Dusty air from a floor grinder enters this upright housing wall, and the dust falls from it into a bin below. The wall stands on a steel plate with a 380 mm round opening; that plate's upper face is the datum. A 412 mm steel ring closes the top at 466 mm and carries a filter cartridge, 324 mm in diameter, that hangs inside. A 60 mm steel inlet tube comes in radially with its axis 271 mm up. In front of it a 3 mm steel baffle, 140 mm high, is welded to the wall inside and keeps the grit off the cartridge; its inner face lies 174 mm from the housing's axis. The inside is under as much as 250 mbar of suction, and concrete dust scours it. Joints must be airtight. Yearly need: 100.

A round wall carries suction as plain compression, where a box would need ribs. The shell follows the top ring at 412 mm outside. That leaves 42 mm round the cartridge for dust to fall through, except at the baffle, which stands 12 mm from it.

The wall is 2 mm S235. For buckling under outside pressure I take 0.92 × E × (t/R)^2.5 × R/L. With R = 205 mm and L = 466 mm this gives about 0.8 MPa, against a suction of 0.025 MPa. The margin covers the inlet hole and an imperfect circle, and 2 mm welds easily to the thicker plates at both ends.

The blank is laser cut with its hole, then rolled and seam welded, so 100 a year need no tool. The hole is 60.2 mm, a close fit for welding the inlet tube airtight. The shell is powder coated after welding.

CAD program (build123d, mm):

```python
"""Filter shell. z is measured up from the floor; the steel plate's upper face, the datum, lies at z = 929."""

from build123d import *

RECESS = (512, 1004)
HOSE_D = 60
BIN = (200, sum(RECESS) / 2)
BIN_D = 412
FILTER_Z = 925
FILTER_TOP = 1395
INLET = (210, 1200)
DRUM = Pos(*BIN, 0)
INLET_AT = DRUM * Rot(0, 0, INLET[0]) * Pos(BIN_D / 2, 0, INLET[1])
CUT = Mode.SUBTRACT
ON_TOP = (Align.CENTER, Align.CENTER, Align.MIN)


def outline(points, plane=Plane.XY):
    """A sketch through (x, y) or (x, y, corner radius)."""
    with BuildSketch(plane) as sketch:
        Polygon(*[p[:2] for p in points], align=None)
        for x, y, *radius in points:
            if radius and radius[0]:
                fillet(sketch.vertices().sort_by_distance((x, y, 0))[0], radius[0])
    return sketch.sketch


def disc(d, z0, z1, at=((0, 0),), mode=Mode.ADD):
    with Locations(*at), Locations((0, 0, z0)):
        Cylinder(d / 2, z1 - z0, align=ON_TOP, mode=mode)


def turned(profile, place=Location(), mode=Mode.ADD):
    """Revolves (diameter, z) or (diameter, z, chamfer) about z."""
    points, corner = [], [Vector(p[0] / 2, p[1]) for p in profile]
    for k, (d, z, *bevel) in enumerate(profile):
        near = (corner[k - 1], corner[(k + 1) % len(corner)]) if bevel else ()
        points += [tuple(corner[k] + (n - corner[k]).normalized() * bevel[0])[:2] for n in near] or [(d / 2, z)]
    revolve(place * outline(points, Plane.XZ), Axis(place), mode=mode)


def sleeve(bore, d, z0, z1, bevel=0):
    edge = (bevel,) if bevel else ()
    turned([(bore, z0, *edge), (d, z0, *edge), (d, z1, *edge), (bore, z1, *edge)])


with BuildPart() as shell:
    sleeve(BIN_D - 4, BIN_D, FILTER_Z + 4, FILTER_TOP)
    disc(HOSE_D + 0.2, -10, 5, [DRUM.inverse() * INLET_AT * Rot(0, 90, 0)], CUT)

result = shell.part
```
